On the front of a charging dock, two brass strips carry 12.6 V to a robot that backs onto them. Each strip needs a support that holds it off the painted steel front and insulates it. That makes 1,200 a year.

The strip is 150 mm long, 20 high and 1.2 thick. Its ends turn back toward the dock and reach 7 mm behind its contact face, with a 1 mm inside radius. Two M3 weld studs, 20 mm long, stand on its back, 55 mm to each side of the middle; their nuts sit behind the support, in holes in the steel.

The steel is 1.5 mm thick, with 3.4 mm screw holes 30 mm to each side of the middle. M3 by 8 screws come from inside the dock and must not touch the strip.

The robot presses with up to 35 N. The contact face may stand up to 20 mm off the steel.

Two things set the thickness: the strip's turned ends and the fixing screws. The ends reach 5.8 mm back over the support, so at 12 mm thick they stay 6.2 mm clear of the steel. The screws enter 6.5 mm. Their blind holes are threaded for 7.5 mm and end about 1.7 mm short of the strip, so the screws stay insulated.

The bar is 20 mm high, like the strip, which is backed over its full height when the robot presses. Between the turned ends there is 147.6 mm; I make the bar 145.2, so its square corners clear the bend radii.

The studs pass through two 3.4 mm holes at ±55 mm, and their nuts pull the strip flat against the bar. A weld stud this size has a flange at its foot, about 4.5 mm across and up to 1.4 mm thick, which doesn't enter a 3.4 mm hole and would hold the strip off a plain bar by its thickness. So each stud hole has a counterbore 6 mm wide and 2 mm deep on the strip's side, at least 0.6 mm deeper than the flange.

Acetal insulates well, takes up little water and holds a tapped M3 thread at this load. The section is a plain rectangle, so I saw it to length from 20 by 12 bar and drill, counterbore and tap it. A mould would save little on 1,200 simple bars.

The model, in CadQuery:

```python
"""Strip insulator. x = 0 lies on the dock's front."""

import cadquery as cq

m3_clear = 3.4
strip_h = 20
insulator_l, insulator_t, insulator_thread = 145.2, 12, 7.5
stud_y, stud_sink, stud_sink_d = 55, 2, 6  # the sink takes the flange at a weld stud's foot
insulator_screw_y = 30


def blind_thread(thread, tap_drill, depth):
    """What a blind tapped hole takes away, down from z = 0."""
    drilled = depth + 4 * (thread - tap_drill)
    return (
        cq.Workplane("XZ")
        .polyline([(0, 0), (thread / 2, 0), (thread / 2, -depth), (tap_drill / 2, -depth), (tap_drill / 2, -drilled), (0, -drilled - 0.3 * tap_drill)])
        .close()
        .revolve(360, (0, 0), (0, 1))
    )


insulator = (
    cq.Workplane("XY", origin=(-insulator_t, 0, 0))
    .box(insulator_t, insulator_l, strip_h, centered=(False, True, True))
    .faces("<X")
    .workplane(origin=(0, 0, 0))
    .pushPoints([(-stud_y, 0), (stud_y, 0)])
    .cboreHole(m3_clear, stud_sink_d, stud_sink)
)

screw_hole = blind_thread(3, 2.5, insulator_thread).rotate((0, 0, 0), (0, 1, 0), 90)
for y in (-insulator_screw_y, insulator_screw_y):
    insulator = insulator.cut(screw_hole.translate((0, y, 0)))

result = insulator
```
